The motor and signal cables of a welding robot's arm enter through a box on the back of its cast base. Design the box; we build 400 robots a year.

Datum is the middle of the base's machined rear face, x across and y up. The face is 250 mm wide and runs from y −76 to +76. Its cable opening spans x ±99, y −58 to +34, and it has M4 threads at x ±117, y ±55. A 2 mm gasket lies between.

Two heavy-duty sockets sit on the outside. They need cut-outs of at least 34 × 111 and 34 × 64 mm, and M4 threads 32 mm apart by 130 and 83 mm. Inside go an 84 × 104 mm circuit board, held by M3 screws at 74 × 94 mm with 40 mm free on its plug side, and an M6 earth screw. It must keep out dust and splashes (IP54) and stand up to spatter.

This box needs walls, bosses and flanges in one tight piece. At 400 a year a die-casting tool wouldn't pay, so it is sand cast in A356 and milled from two sides only.

The body is 212 × 146 × 56 mm with 6 mm walls. An 18 mm flange at each end takes the M4 screws and brings the length to 248 mm, within the base's face. The sockets sit at x ±72, which leaves 108 mm between their windows for the board. The board's bosses hold it 44 mm clear of the base.

The socket screws need holes 9.4 mm deep, more than the wall. Cast pads behind them keep the holes blind, so no water follows the threads. A separate boss takes the earth screw. The corners are round and the sides drafted, so that the pattern draws.

The part in build123d (millimetres):

```python
"""Connector box. The origin is the middle of the base's rear face; z points away from the base, and y points down. The gasket fills z 0 to 2."""

import math
from typing import NamedTuple
from build123d import *

UP = Plane.XY
ALONG = Plane.YZ
CUT = Mode.SUBTRACT
PITCH = {3: 0.5, 4: 0.7, 5: 0.8, 6: 1, 8: 1.25, 10: 1.5, 12: 1.75, 16: 2}
CLEARANCE = {3: 3.4, 4: 4.5, 5: 5.5, 6: 6.6, 8: 9, 10: 11, 12: 13.5, 16: 18}
CAP_HEAD = {3: 5.5, 4: 7, 5: 8.5, 6: 10, 8: 13, 10: 16, 12: 18, 16: 24}
DRAFT = 1.5
LEAD_IN = 0.5


def at(plane, u=0, v=0, h=0, turn=0, flip=False):
    return Plane(plane.location * Pos(u, v, h) * Rot(0, 0, turn) * Rot(180 * flip, 0, 0))


def polar(r, angle, u=0, v=0):
    return u + r * math.cos(math.radians(angle)), v + r * math.sin(math.radians(angle))


def grid(us, vs):
    return [(u, v) for u in us for v in vs]


def pair(half, middle=0):
    return middle - half, middle + half


def oblong(u0, u1, v0, v1, r):
    """The four corner circles of a rounded rectangle."""
    return [(u0 + r, v0 + r, r), (u1 - r, v0 + r, r), (u1 - r, v1 - r, r), (u0 + r, v1 - r, r)]


class Round(NamedTuple):
    """A turned shape. outside and inside run h, diameter, h, diameter, ... h; edge is the chamfer."""
    outside: tuple
    inside: tuple = ()
    edge: float = LEAD_IN


class Screws(NamedTuple):
    """Screws across the joint at h = face. Their heads bear at face + grip."""
    plane: Plane
    points: list
    size: int
    length: int
    face: float
    grip: float
    kind: str = "ISO4762"

    def on(self, plane):
        return self._replace(plane=plane)

    @property
    def way(self):
        return math.copysign(1, self.grip)

    @property
    def depth(self):
        return math.ceil(self.length - abs(self.grip) + 1.6 * PITCH[self.size])


BASE_REAR = -270
BASE_LUG = at(ALONG, 0, 79, -160, flip=True)
EARTH_BOSS = at(BASE_LUG, -48, 0, -1)
LOCK_WASHER = Round((0, 11, 0.7), (0, 6.4, 0.7), 0)
CONNECTOR_BOX = (212, 146, 58, 18)  # length, width, height, flange
BOX_WALL, BOX_FLANGE, BOX_CORNER, BOX_SPOT, GASKET = 6, 8, 12, 10, 2
CONNECTOR_FACE = at(ALONG, 0, 76, BASE_REAR, flip=True)
SOCKET_U, SOCKET_SPANS, SOCKET_WINDOW = (-72, 72), (130, 83), 36  # heavy-duty housings, size 24 B for the motors and 10 B for the signals: span of the screws
BOX_EARTH_BOSS = at(UP, SOCKET_U[1], -55, 39, flip=True)
BOARD = (84, 104, 1.6)
BOARD_HOLES = grid(pair(37), pair(47))
BOARD_H = 46


def box_screws(plane, box, inset):
    return Screws(plane, grid(pair((box[0] + box[3]) / 2 + 2), pair(box[1] / 2 - inset)), 4, 16, 0, BOX_FLANGE, "ISO7380")


def socket_screws(span, plane=UP):
    return Screws(plane, grid(pair(16), pair(span / 2)), 4, 10, CONNECTOR_BOX[2], 4, "ISO7380")


EARTH_SCREW = Screws(EARTH_BOSS, [(0, 0)], 6, 12, 0, LOCK_WASHER.outside[-1])
BOX_EARTH_SCREW = EARTH_SCREW.on(BOX_EARTH_BOSS)
CONNECTOR_BOX_SCREWS = box_screws(CONNECTOR_FACE, CONNECTOR_BOX, 18)
BOARD_SCREWS = Screws(CONNECTOR_FACE, BOARD_HOLES, 3, 8, BOARD_H, -BOARD[2], "ISO7380")


def outline(circles, inset=0):
    """The face inside a band drawn anticlockwise round circles (u, v, r); a negative r is a hollow corner."""
    circles = [(Vector(u, v), r - inset) for u, v, r in circles]
    normals = []
    for (a, ra), (b, rb) in zip(circles, circles[1:] + circles[:1]):
        normals.append(math.degrees(math.atan2(b.Y - a.Y, b.X - a.X) - math.acos((ra - rb) / (b - a).length)))
    arcs = []
    for (c, r), before, after in zip(circles, normals[-1:] + normals, normals):
        sweep = (after - before) % 360 if r > 0 else -((before - after) % 360)
        arcs.append([polar(r, before + sweep * k / 2, c.X, c.Y) for k in range(3)])
    with BuildSketch() as sketch:
        with BuildLine():
            for arc, following in zip(arcs, arcs[1:] + arcs[:1]):
                ThreePointArc(*arc)
                Line(arc[2], following[0])
        make_face()
    return sketch.sketch.face()


def polygon(corners):
    """The face inside corners (u, v) or (u, v, fillet radius)."""
    with BuildSketch() as sketch:
        with BuildLine():
            Polyline([c[:2] for c in corners], close=True)
        make_face()
        for c in corners:
            if len(c) > 2:
                fillet(sketch.vertices().sort_by_distance((*c[:2], 0))[0], c[2])
    return sketch.sketch.face()


def prism(face, plane, h0, h1, mode=Mode.ADD):
    return extrude(plane.offset(h0) * face, abs(h1 - h0), dir=plane.z_dir * math.copysign(1, h1 - h0), mode=mode)


def drafted(circles, plane, h0, h1, edge=0, draft=DRAFT, inset=0, back=None):
    """A cast boss or pocket that narrows from h0 to h1 (and to back, on the other side), with its far edge rounded."""
    with BuildPart() as boss:
        for end in (h1,) if back is None else (h1, back):
            narrow = inset + abs(end - h0) * math.tan(math.radians(draft))
            loft([plane.offset(h0) * outline(circles, inset), plane.offset(end) * outline(circles, narrow)], ruled=True)
        if edge:
            fillet([e for e in boss.edges() if any(h is not None and abs(plane.to_local_coords(e @ 0.5).Z - h) < 0.01 for h in (h1, back))], edge)
    return boss.part


def spin(corners, plane=UP, mode=Mode.ADD, angle=360):
    """Revolves corners (r, h) about the plane's normal."""
    return revolve(plane.location * (Plane.XZ * polygon(corners)), Axis(plane.origin, plane.z_dir), angle, mode=mode)


def cone(plane, d, h0, h1, edge=0, mode=Mode.ADD, draft=DRAFT):
    """A round cast boss or pocket, d across at h0."""
    far = (d / 2 - abs(h1 - h0) * math.tan(math.radians(draft)), h1)
    return spin([(0, h0), (d / 2, h0), (*far, edge) if edge else far, (0, h1)], plane, mode)


def pins(plane, points, d, h0, h1, mode=Mode.ADD):
    with BuildSketch() as sketch:
        with Locations(*points):
            Circle(d / 2)
    return prism(sketch.sketch, plane, h0, h1, mode)


def holes(plane, points, d, h0, h1):
    pins(plane, points, d, h0, h1, CUT)


def clear(screws, sink=0):
    """Clearance holes, with a counterbore of that depth over the head's seat."""
    head = screws.face + screws.grip
    holes(screws.plane, screws.points, CLEARANCE[screws.size], screws.face - screws.way * 0.1, head)
    if sink:
        holes(screws.plane, screws.points, counterbore(screws), head, head + screws.way * sink)


def counterbore(screws):
    return CAP_HEAD[screws.size] + (1 if screws.size < 8 else 2)


def tap(screws, through=0):
    """Tapped holes: through a wall of that thickness, or blind with the tap drill two pitches deeper."""
    depth, pitch = through or screws.depth, PITCH[screws.size]
    holes(screws.plane, screws.points, screws.size, screws.face, screws.face - screws.way * depth)
    if not through:
        holes(screws.plane, screws.points, tap_drill(screws.size), screws.face, screws.face - screws.way * (depth + 2 * pitch))


def tap_drill(size):
    return round(size - PITCH[size] + 0.01, 1)


STOCK = 3


def box_rim(box, flange=0):
    return oblong(*pair(box[0] / 2 + flange), *pair(box[1] / 2), BOX_CORNER)


def box_body(box):
    with BuildPart() as shell:
        add(drafted(box_rim(box), UP, -STOCK, box[2] + 2, edge=4))
        add(drafted(box_rim(box, box[3]), UP, -STOCK, BOX_FLANGE + 1))
    return shell.part


def box_room(box, bosses=()):
    with BuildPart() as room:
        add(drafted(box_rim(box), UP, -STOCK, box[2] - BOX_WALL, edge=3, inset=BOX_WALL))
        for u, v, d, h in bosses:
            cone(at(UP, u, v), d, box[2], h - 1.5, mode=CUT)
    return room.part


def cast_box(box, screws, bosses=(), pads=()):
    with BuildPart() as shell:
        add(box_body(box))
        add(box_room(box, [*bosses, *pads]), mode=CUT)
        for h0, h1 in ((-STOCK, GASKET), (box[2], box[2] + STOCK)):
            prism(outline(box_rim(box, box[3]), -1), UP, h0, h1, CUT)
        for u, v, d, h in bosses:
            holes(UP, [(u, v)], d + 2, h - 2, h)
        clear(screws.on(UP))
        holes(UP, screws.points, BOX_SPOT, BOX_FLANGE, BOX_FLANGE + 2)
    return shell.part


BOX_BOSSES = [*((u, v, 10, BOARD_H) for u, v in BOARD_HOLES), (BOX_EARTH_BOSS.origin.X, BOX_EARTH_BOSS.origin.Y, 14, BOX_EARTH_BOSS.origin.Z)]
SOCKET_PADS = [(u + x, y, 10, BOARD_H) for u, span in zip(SOCKET_U, SOCKET_SPANS) for x, y in socket_screws(span).points]  # keep the screw holes blind
SOCKET_WINDOWS = [oblong(*pair(SOCKET_WINDOW / 2, u), *pair(span / 2 - 8.5), 4) for u, span in zip(SOCKET_U, SOCKET_SPANS)]

top = CONNECTOR_BOX[2]
with BuildPart() as box:
    add(cast_box(CONNECTOR_BOX, CONNECTOR_BOX_SCREWS, BOX_BOSSES, SOCKET_PADS))
    tap(BOARD_SCREWS.on(UP))
    tap(BOX_EARTH_SCREW)
    for u, span, window in zip(SOCKET_U, SOCKET_SPANS, SOCKET_WINDOWS):
        prism(outline(window), UP, top - BOX_WALL, top, CUT)
        tap(socket_screws(span, at(UP, u)))

result = box.part
```
